- Lower part of a slide-in battery pack for a small drone, put in and taken out with one hand.
- Datum: front end, underside, centreline; y toward the rear.
- Tunnel: 28.4 wide, 16.3 high. Two wedges on its floor, 2.6 high, centre the pack's front end: they narrow the tunnel to 27.7 from y = 5.9 to 7.9. The drone's body ends at y = 63. Its floor has an opening 11 wide whose rear edge, at y = 61.1, can serve as a catch. The pack's front end meets a stop.
- A lid 1.0 thick will be welded on top. A wall 16 wide hangs from it behind the cell, from y = 67.4 to 68.6, and ends 2.5 above the underside.
- Pouch cell: 25 x 58 x 11, 34 g. It may swell by 1 and must never be pressed by anything hard. Its two tabs leave the front at x ±6.5, 8 above the underside.
- Protection board: 24 x 11.6 x 0.8, standing across the pack at y = 5.
- Socket at the front: 9 x 6, centred 7.75 up, with side grooves from y = 1.0 to 2.3. Plugging forces act on it.
- 200,000 a year.

The tray is an ABS box, 70.5 mm long and 15 mm high with 1 mm walls; ABS also welds well to its lid. Its rear 7.5 mm stay outside the body, for the thumb.

The latch is part of the floor: a tongue 10 mm wide, 1.6 mm thick and 19.8 mm long, with a barb that drops into the body's opening. Lifting the barb 0.8 mm takes about 6 N at the ribbed thumb pad if the root is stiff, and bends the tongue with 17 x 6 / 4.3 = 24 MPa. A thicker strip from wall to wall carries the root. The lid's wall stops the tip after 1.9 mm, before the tongue reaches even a swollen cell; the tray has no other stop, so the lid must keep that wall.

The cell sits 3 mm above the floor, which leaves room for foam beneath it. A cross wall in front keeps it off the board in a crash, with low sides where the tabs pass.

A fork in the socket's grooves takes the plugging force, so the solder joints don't. The board stands loosely in slots. The front edge is chamfered underneath to find the tunnel.

The model, in FreeCAD:

```python
"""Battery tray. z = 0 is its underside, and y = 0 lies 26 behind its front end; FLOOR_Z, PACK_Z and CONTACT_Z are heights in the drone."""

import math
import FreeCAD as App
import Part
from FreeCAD import Vector

WALL = 1.1
GAP = 0.15  # between mouldings that move or slip together
FLOOR_Z = 15.5
FLOOR_TOP = FLOOR_Z + WALL
PACK_Y, PACK_W, PACK_H, PACK_WALL, PACK_LEAD = (-26.0, 44.5), 27.4, 16.0, 1.0, (1.0, 0.5)
PACK_RIM = PACK_H - PACK_WALL
PACK_Z = FLOOR_TOP + GAP
CELL_Y = -17.3
TAB_X, TAB_Z = 6.5, (8.0, 11.0)
LATCH_W = 10.0
LATCH_T = 1.6
LATCH_Y = (22.5, 42.3)
LATCH_ROOT = 7.5
BARB_Y = (31.5, 34.8)
BARB_H = 0.8
THUMB_Y = 37.3
THUMB_Z = (-1.5, 0.6)
THUMB_RIBS = 4
CONTACT_Z = 24.5
GUARD_Y = -21.0
GUARD_PLAY = 0.25
SOCKET_SIZE = (9.0, 6.0)
SOCKET_NECK = 7.4
SOCKET_GROOVE = (1.0, 2.3)
SMALL_T = 0.8
GUARD_SIZE = (24.0, 11.6)


def oblong(x0, x1, y0, y1, z, radius=0.0):
    """A rectangular wire at height z, with rounded corners if there is a radius."""
    if not radius:
        return Part.makePolygon([Vector(x0, y0, z), Vector(x1, y0, z), Vector(x1, y1, z), Vector(x0, y1, z), Vector(x0, y0, z)])
    centres = [(x1 - radius, y0 + radius), (x1 - radius, y1 - radius), (x0 + radius, y1 - radius), (x0 + radius, y0 + radius)]
    arcs = []
    for k, (x, y) in enumerate(centres):
        angles = [math.radians(90 * k + a) for a in (-90, -45, 0)]
        arcs.append([Vector(x + radius * math.cos(a), y + radius * math.sin(a), z) for a in angles])
    edges = []
    for k, arc in enumerate(arcs):
        edges.append(Part.Arc(*arc).toShape())
        edges.append(Part.LineSegment(arc[2], arcs[(k + 1) % 4][0]).toShape())
    return Part.Wire(edges)


def prism(x0, x1, y0, y1, start, end, draft, radius=0.0):
    """The oblong extruded from one height to another; it narrows on its way by the draft."""
    x0, x1 = sorted((x0, x1))
    inset = abs(end - start) * slope(draft)
    first = oblong(x0, x1, y0, y1, start, radius)
    last = oblong(x0 + inset, x1 - inset, y0 + inset, y1 - inset, end, radius - inset if radius else 0.0)
    return Part.makeLoft([first, last], True, True)


def prism_along_x(points, start, end):
    """The outline of (y, z) points extruded from one x to another."""
    corners = [Vector(start, y, z) for y, z in points]
    return Part.Face(Part.makePolygon(corners + corners[:1])).extrude(Vector(end - start, 0, 0))


def slope(angle):
    return math.tan(math.radians(angle))


def socket_notch(width=SOCKET_SIZE[0], depth=SOCKET_GROOVE[0]):
    """The room in the tray's nose for the socket's flange, or for its neck."""
    low, lean = CONTACT_Z - PACK_Z - SOCKET_SIZE[1] / 2 - 0.1, 0.1
    return prism(-width / 2 - 0.1 - lean, width / 2 + 0.1 + lean, PACK_Y[0] - 1, PACK_Y[0] + depth + 0.05 + lean, PACK_RIM, low, 0.55)


def pack_lead_in(z, way):
    """Chamfers the nose at that face."""
    y, (long, deep) = PACK_Y[0], PACK_LEAD
    return prism_along_x([(y - long, z), (y + long, z), (y - long, z + 2 * way * deep)], -PACK_W, PACK_W)


(y0, y1), half, top, w = PACK_Y, PACK_W / 2, PACK_RIM, PACK_WALL
lean, tongue = top * slope(0.7), LATCH_W / 2
tray = prism(-half - lean, half + lean, y0, y1, top, 0, 0.7, 1.6)
tray = tray.cut(prism(w - half - lean, half + lean - w, y0 + w, y1 - w, top, w, 0.7, 0.6))
tray = tray.cut(pack_lead_in(0, 1))

# Latch: a tongue with a barb, rooted in a thick strip from wall to wall; its ribbed pad still stands proud when it lets go
(root, tip), (toe, catch), (pad, back) = LATCH_Y, BARB_Y, THUMB_Z
strip = [(root - LATCH_ROOT, w), (root, w), (root, LATCH_T), (root - LATCH_ROOT + 1, LATCH_T)]
tray = tray.fuse(prism_along_x(strip, 0.5 - half, half - 0.5))
tray = tray.cut(Part.makeBox(2 * tongue + 2, tip + 1 - root, w, Vector(-tongue - 1, root, 0)))
under = [(root, 0), (toe, 0), (catch - 0.5, -GAP - BARB_H), (catch, -GAP - BARB_H), (catch, 0), (THUMB_Y, 0), (THUMB_Y, pad), (tip, pad)]
over = [(tip, back), (THUMB_Y + 2, back), (THUMB_Y, LATCH_T - 0.2), (catch, LATCH_T), (root, LATCH_T)]
tray = tray.fuse(prism_along_x(under + over, -tongue, tongue))
for k in range(THUMB_RIBS):
    y = tip - (tip - THUMB_Y - 1) * k / (THUMB_RIBS - 1)
    tray = tray.fuse(prism(-tongue, tongue, y - 1, y, pad, pad - 0.4, 5))
tray = tray.removeSplitter()

# A wall between cell and board takes the cell in a crash; the tabs pass through its notches
for x0, x1, high in ((-TAB_X + 2.3, TAB_X - 2.3, top - 3), (-half + 0.5, half - 0.5, TAB_Z[0] - 0.3)):
    tray = tray.fuse(prism(x0, x1, CELL_Y - 1.2, CELL_Y, w, high, 0.55)).removeSplitter()

# A fork in the socket's grooves takes the force of plugging; the protection board floats in its slots
fork = prism(-SOCKET_SIZE[0] / 2 - 1.5, SOCKET_SIZE[0] / 2 + 1.5, y0 + 0.5, y0 + SOCKET_GROOVE[1] - 0.02, w, CONTACT_Z - PACK_Z + SOCKET_SIZE[1] / 2, 0.55)
tray = tray.fuse(fork).removeSplitter()
tray = tray.cut(socket_notch()).cut(socket_notch(SOCKET_NECK, SOCKET_GROOVE[1] + 0.5))
for side in (1, -1):
    for ys in ((GUARD_Y - GUARD_PLAY - 1.1, GUARD_Y - GUARD_PLAY), (GUARD_Y + SMALL_T + GUARD_PLAY, CELL_Y - 0.5)):
        tray = tray.fuse(prism(side * (GUARD_SIZE[0] / 2 - 0.8), side * (half - 0.4), *ys, w, TAB_Z[0] - 0.5, 0.7))

result = tray.removeSplitter()
Part.show(result)
```
